- Takes oil from a tee behind a zinc furnace to a cylinder port in front of it.
- Datum: the furnace's middle plane, at the height of the tee.
- Rear end: in the tee, 262 mm behind the datum, entering level.
- Front end: in an elbow, 274 mm in front of the datum and 285 mm above it, entering from below.
- Both fittings grip 12 mm pipe with cutting rings and need straight, round ends.
- Under the furnace there is a gap 20 mm high, with the datum height at its middle. The furnace's front wall is 250 mm from the datum.
- 80 bar, about 8 L/min.
- Warmth from the furnace, and possible zinc splashes.
- 100 a year.

Heat and splashes rule out a rubber hose here, so the line is steel pipe, 12 × 1.5 mm in S235, bent and then zinc plated.

The shortest way is straight under the furnace and up its front, which takes a single 90° bend. The pipe keeps 4 mm from the furnace above and from the shelf below, and 18 mm from the front wall. One bend also means that the pipe can't be made with a twist between two planes.

The bend's radius is 24 mm, twice the diameter. More than 250 mm of straight pipe remains at each end for the cutting rings.

At 80 bar the wall sees 8 × 9 / (2 × 1.5) = 24 MPa. Through the 9 mm bore, 8 L/min flows at about 2 m/s.

The model, in CadQuery:

```python
"""Break pipe."""

import cadquery as cq

SLOPE, CLAMP_X, CLAMP_Z = 13, 1423, 1098
CLAMP = cq.Location((CLAMP_X, 0, CLAMP_Z), (0, 1, 0), SLOPE)
CONTACT_Z = -75
CONTACT_PORT_U = (360, 606, 666)
PIPE_Y, PIPE_Z, PIPE_D, PIPE_WALL, PIPE_BEND = 274, 570, 12, 1.5, 24


def on_clamp(u, y=0, z=0):
    return (CLAMP * cq.Location((u, y, z))).toTuple()[0]


def pipe_rise(k):
    return on_clamp(CONTACT_PORT_U[k], 0, CONTACT_Z)[2] - 20 - PIPE_Z


def cross_pipe_path(k):
    """Down the front of the furnace and under it to the tee behind."""
    return (
        cq.Workplane("YZ")
        .moveTo(-PIPE_Y, pipe_rise(k))
        .lineTo(-PIPE_Y, PIPE_BEND)
        .tangentArcPoint((PIPE_BEND, -PIPE_BEND))
        .lineTo(PIPE_Y - 12, 0)
    )


result = (
    cq.Workplane("XY", origin=(0, -PIPE_Y, pipe_rise(2)))
    .circle(PIPE_D / 2)
    .circle(PIPE_D / 2 - PIPE_WALL)
    .sweep(cross_pipe_path(2))
)
```
